- Supports a sprung locking pin between a fixed upright and the tilting cradle of a welding positioner.
- Datum: the upright's inner face. The upright is 6 mm thick, with a 24.4 mm hole for this part and, 21 mm to either side of its centre, a 6.6 mm hole for a plunger stud. The cradle's wall starts 26 mm inward and is 6 mm thick.
- The pin is 10 mm, hardened, and carries 1.9 kN sideways into the cradle's wall. It draws back 12 mm, to 23 mm from the datum.
- The plunger unit sits on the upright's outer face: 18 mm spigot, 3 long, and two M6 studs 42 apart.
- At the end of the tilt a 20 mm stud on the cradle strikes the side of one of the two guides, 13 to 23 mm from the datum, with its axis 25 mm from the pin's.
- Weld spatter and dust.
- Two per machine, 200 a year.

Held only at the upright, the pin would bend over 29 mm to the middle of the cradle's wall: 1,900 × 29 / 98 = 560 MPa. A nose that reaches 23 mm inward leaves a 3 mm gap and cuts the lever to 6 mm, or about 116 MPa. The withdrawn pin ends flush with it.

The nose is 30 mm across, which is what the stop stud's position asks for. The 10 mm bore is 25 mm long.

I turn it from S355, because it is welded into the upright. Spigot, plunger seat and pin bore are cut in one chucking, so they share an axis. The seat is 18 mm and 4 deep, 1 mm more than the plunger's spigot.

A flange, 60 across and 10 thick, gives the M6 studs their thread. They are tapped after welding, through the upright's own holes.

The part in FreeCAD (millimetres):

```python
"""Pin guide."""

import FreeCAD as App
import Part
from FreeCAD import Vector

PLATE = 6
PIN_D = 10
PLUNGER_SPIGOT = 18
PLUNGER_BOLTS = 42
GUIDE_D, GUIDE_T, GUIDE_NOSE, GUIDE_L, GUIDE_SPIGOT, GUIDE_RECESS = 60, 10, 30, 23, 24, 4


def turned(*profile):
    points = [Vector(r, 0, z) for r, z in profile]
    face = Part.Face(Part.makePolygon(points + points[:1]))
    return face.revolve(Vector(0, 0, 0), Vector(0, 0, 1), 360)


GUIDE_OUTER = [(GUIDE_SPIGOT / 2 - 0.3, PLATE), (GUIDE_SPIGOT / 2, PLATE - 0.3), (GUIDE_SPIGOT / 2, 0), (GUIDE_D / 2, 0)]
GUIDE_INNER = [(GUIDE_NOSE / 2 - 0.5, -GUIDE_L), (GUIDE_NOSE / 2, 0.5 - GUIDE_L), (GUIDE_NOSE / 2, -GUIDE_T), (GUIDE_D / 2 - 1, -GUIDE_T), (GUIDE_D / 2, 1 - GUIDE_T)]
GUIDE_SEAT = [(PLUNGER_SPIGOT / 2 + 0.3, PLATE), (PLUNGER_SPIGOT / 2, PLATE - 0.3), (PLUNGER_SPIGOT / 2, PLATE - GUIDE_RECESS), (PIN_D / 2, PLATE - GUIDE_RECESS)]  # H8, for the plunger's spigot

guide = turned((PIN_D / 2, -GUIDE_L), *GUIDE_INNER, *reversed(GUIDE_OUTER), *GUIDE_SEAT)  # 10 H8
for x in (-PLUNGER_BOLTS / 2, PLUNGER_BOLTS / 2):
    guide = guide.cut(Part.makeCylinder(6 / 2, GUIDE_T, Vector(x, 0, -GUIDE_T)))  # M6

result = guide
Part.show(result)
```
